This is the lid of a drone's 1.3 kg battery, and the handle by which it is lifted out. In mm: y rearward from the aircraft's centre, z from the ground.

- Fixed for good to the case's flange: x = ±42, y = -78 to 85, top at z = 164.5. The case is open inside x = ±36.5.
- Hull deck below at z = 161; an antenna begins ahead of y = -87.5.
- Once unlatched, the battery is lifted about 14 by springs under it. Its centre of mass lies near y = 12.
- Foam on the cells, 4 thick, up to z = 165.7, has to be pressed by about a third.
- A latch strip 5 wide runs lengthwise under z = 171 and moves 4 rearward. A bar on it, 25 wide, lies at y = 76 to 90, z = 174.5 to 179. Two springs push the bar forward from y = 94. The lid must stop it at both ends.
- A foam wiper straddles the strip at y = 79.5 to 82.5, 8 wide and up to z = 172.5. It keeps the latch's rain from the cells.
- A trim plate 3 thick covers the bar, held by screws at (±24, 79).
- Rain; 120 a year.

Lid, handle and latch housing in one piece suit sintering: PA12, built on end, then filled and painted.

The roof is low, at z = 174, and rises to a hump at 182 only at the rear, where the latch bar needs the height. A finger dimple 2.5 mm deep in each side of the hump gives one hand its hold. It lies about 60 mm behind the battery's centre of mass, so the other hand reaches under the skirt further forward, which the springs have by then raised to about 15 mm above the deck. The skirt ends 0.6 mm above the deck, and the front at y = -80, 7.5 mm from the antenna.

Three ribs reach down to z = 164.4 and press the foam by 1.3 of its 4 mm. They also guide the strip, whose way is 5.6 mm wide. The bar's pocket is 18 mm long for a 14 mm bar, so its ends are the stops of the 4 mm stroke. Rain in the pocket drains down through the way in its floor and out behind the case's flange; the wiper, seated just ahead, keeps it from the cells. The hump is hollow beside the latch, to save weight.

The model, in build123d:

```python
"""Battery cover."""

import math
from build123d import *

WALL = 1.8
BOND = 0.1  # glue line of printed seats
CHINE_X = 66
BAY_X, BAY_FRONT, BAY_REAR, BAY_R = 38.5, -74.5, 81.5, 4
ARM_Z = 133
CASE_PLAY = 0.5
CASE_WALL = 1.5
CASE_TOP = 163
CASE_X = BAY_X - CASE_PLAY
CASE_FRONT = BAY_FRONT + CASE_PLAY
CASE_REAR = BAY_REAR - CASE_PLAY
RIM_Z = CASE_TOP + CASE_WALL
FLANGE_W = 4
CELL_Y = 13.5
TOP_PAD = (22, 100, 4)
TOP_PAD_X = 16
RIB_Z = 164.4
RIB_PITCH = 40
COVER_Z, COVER_X, COVER_FRONT, COVER_CORNER, COVER_REAR, SKIRT_TOP = 161.6, 44, -80, 90, 103, 165.5
ROOF_Z, ROOF_X, ROOF_FRONT = 174, 33, -45
HUMP_Z, HUMP_X, HUMP_FOOT, HUMP_FRONT, HUMP_CORNER, HUMP_REAR = 182, 43, 48, 67, 80, 98
GRIP_AT, GRIP_R, GRIP_DEEP = (73, 173), 7.5, 2.5  # (y, z) of the finger dimple in each side of the hump
CAP_Z = 179.5
CAP_T = 3
CAP_RIM = 2
CAP_SCREW_AT = (24, 79)
LATCH_X = 12.5
LATCH_FRONT = 76
LATCH_REAR = 90
LATCH_Z = 174
LATCH_TRAVEL = 4
LATCH_PLAY = 0.3
LATCH_WALL_Y = LATCH_REAR + LATCH_TRAVEL
SLIDE_T = 5
SLIDE_Z = (162.8, 171)
TANG_Y = 86
CATCH_Y = 86
WIPER_T, WIPER_W, WIPER_SQUEEZE = 3, 2, 0.5
PILOT_D = 1.75
PILOT_L = 7
UP = (Align.CENTER, Align.CENTER, Align.MIN)
DOWN = (Align.CENTER, Align.CENTER, Align.MAX)


def both_sides(x, *rest):
    return [(-x, *rest), (x, *rest)]


def plan(z, half, front, rear, radius):
    with BuildSketch(Plane.XY.offset(z)) as outline:
        with Locations((0, (front + rear) / 2)):
            RectangleRounded(2 * half, rear - front, radius)
    return outline.sketch


def bowed_plan(z, half, front, corner, rear, radius):
    """An outline with one straight and one bowed end."""
    with BuildSketch(Plane.XY.offset(z)) as outline:
        with BuildLine():
            Polyline((-half, corner), (-half, front), (half, front), (half, corner))
            ThreePointArc((half, corner), (0, rear), (-half, corner))
        make_face()
        fillet(outline.vertices(), radius)
    return outline.sketch


def facet(corners, inset):
    """The plane through three corners of the roof, facing out, moved in by inset."""
    a, b, c = map(Vector, corners)
    normal = (b - a).cross(c - a).normalized()
    normal *= math.copysign(1, normal.dot(a - Vector(0, 0, ARM_Z)))
    return Plane(a - normal * inset, z_dir=normal)


def case_plan(z, grow=0):
    return plan(z, CASE_X + grow, CASE_FRONT - grow, CASE_REAR + grow, BAY_R - CASE_PLAY + grow)


def cap_outline(z, play=0):
    rim = CAP_RIM + play
    return bowed_plan(z, HUMP_X - rim, HUMP_FRONT + rim + 1, HUMP_CORNER - rim / 2, HUMP_REAR - rim, 3)


WIPER_Y, WIPER_SIZE = CASE_REAR - CASE_WALL, (SLIDE_T + 2 * (WIPER_W - WIPER_SQUEEZE), SLIDE_Z[1] - RIM_Z + WIPER_W - WIPER_SQUEEZE)

behind, way = (Align.CENTER, Align.MIN, Align.MIN), SLIDE_T + 2 * LATCH_PLAY
with BuildPart() as hump:
    loft([bowed_plan(SKIRT_TOP, COVER_X, HUMP_FOOT - 10, COVER_CORNER, COVER_REAR, 4), bowed_plan(HUMP_Z, HUMP_X, HUMP_FOOT - 10, HUMP_CORNER, HUMP_REAR, 4)])
    with BuildSketch(Plane.YZ):  # cove that leads up from the roof
        with BuildLine():
            Polyline((HUMP_FRONT, HUMP_Z), (0, HUMP_Z), (0, SKIRT_TOP), (HUMP_FOOT, SKIRT_TOP))
            RadiusArc((HUMP_FOOT, SKIRT_TOP), (HUMP_FRONT, HUMP_Z), -24)
        make_face()
    extrude(amount=CHINE_X, both=True, mode=Mode.SUBTRACT)
    fillet([e for e in hump.edges() if e.center().Z > SKIRT_TOP + 1 and HUMP_FOOT < e.center().Y < HUMP_FRONT + 0.1], 2.5)
with BuildPart() as roof:
    with BuildSketch(Plane.XZ.offset(-COVER_FRONT)):
        Polygon((-COVER_X, COVER_Z), (COVER_X, COVER_Z), (COVER_X, SKIRT_TOP), (ROOF_X, ROOF_Z), (-ROOF_X, ROOF_Z), (-COVER_X, SKIRT_TOP), align=None)
    extrude(amount=COVER_FRONT - HUMP_FRONT)
    split(bisect_by=facet([*both_sides(COVER_X, COVER_FRONT, SKIRT_TOP), (0, ROOF_FRONT, ROOF_Z)], 0), keep=Keep.BOTTOM)
    fillet([e for e in roof.edges() if e.center().Z > SKIRT_TOP + 1 and e.center().Y < HUMP_FRONT - 1], 4)
    extrude(bowed_plan(COVER_Z, COVER_X, COVER_FRONT, COVER_CORNER, COVER_REAR, 4), amount=HUMP_Z, mode=Mode.INTERSECT)
with BuildPart() as cover:
    extrude(bowed_plan(COVER_Z, COVER_X, COVER_FRONT, COVER_CORNER, COVER_REAR, 4), amount=SKIRT_TOP - COVER_Z)
    add([roof.part, hump.part])
    extrude(case_plan(COVER_Z, FLANGE_W + BOND), amount=RIM_Z - COVER_Z, mode=Mode.SUBTRACT)
    loft([case_plan(RIM_Z, -CASE_WALL), plan(ROOF_Z - WALL, ROOF_X - 1, ROOF_FRONT + 1, HUMP_FRONT - 4, 2)], mode=Mode.SUBTRACT)
    with Locations(*both_sides((LATCH_X + CASE_X) / 2, CAP_SCREW_AT[1] - 12, RIM_Z)):  # the hump is hollow beside and ahead of the latch
        Box(CASE_X - LATCH_X - 5, 16, ROOF_Z - RIM_Z - 3, align=UP, mode=Mode.SUBTRACT)
    with Locations(*both_sides((LATCH_X + ROOF_X) / 2 - 1, CASE_REAR + FLANGE_W + WALL, COVER_Z)):
        Box(ROOF_X - LATCH_X - 6, 5, ROOF_Z - COVER_Z, align=behind, mode=Mode.SUBTRACT)
    with Locations((0, CELL_Y - 2, RIB_Z)), GridLocations(0, RIB_PITCH, 1, 3):  # ribs that press the pads and guide the slide
        Box(2 * TOP_PAD_X + TOP_PAD[0], 2 * WALL, ROOF_Z - RIB_Z - WALL / 2, align=UP)
    extrude(cap_outline(CAP_Z), amount=CAP_T, mode=Mode.SUBTRACT)
    with Locations(*both_sides((COVER_X + HUMP_X) / 2 + GRIP_R - GRIP_DEEP, *GRIP_AT)):
        Sphere(GRIP_R, mode=Mode.SUBTRACT)
    # way of the slide, seat of its wiper, and the latch bar's pocket, which drains down the tang's way
    with Locations((0, ROOF_FRONT + 1, COVER_Z)):
        Box(way, CATCH_Y + SLIDE_T + LATCH_TRAVEL + 2 * LATCH_PLAY - ROOF_FRONT - 1, SLIDE_Z[1] + LATCH_PLAY - COVER_Z, align=behind, mode=Mode.SUBTRACT)
    with Locations((0, WIPER_Y, RIM_Z)):
        Box(WIPER_SIZE[0], WIPER_T, WIPER_SIZE[1], align=behind, mode=Mode.SUBTRACT)
    with Locations((0, TANG_Y - way / 2, RIM_Z)):
        Box(way, way + LATCH_TRAVEL, LATCH_Z - RIM_Z, align=behind, mode=Mode.SUBTRACT)
    with Locations((0, LATCH_FRONT, LATCH_Z)):
        Box(2 * (LATCH_X + LATCH_PLAY), LATCH_WALL_Y - LATCH_FRONT, CAP_Z - LATCH_Z, align=behind, mode=Mode.SUBTRACT)
    with Locations(*both_sides(*CAP_SCREW_AT, CAP_Z)):
        Cylinder(PILOT_D / 2, PILOT_L, align=DOWN, mode=Mode.SUBTRACT)

result = cover.part
```
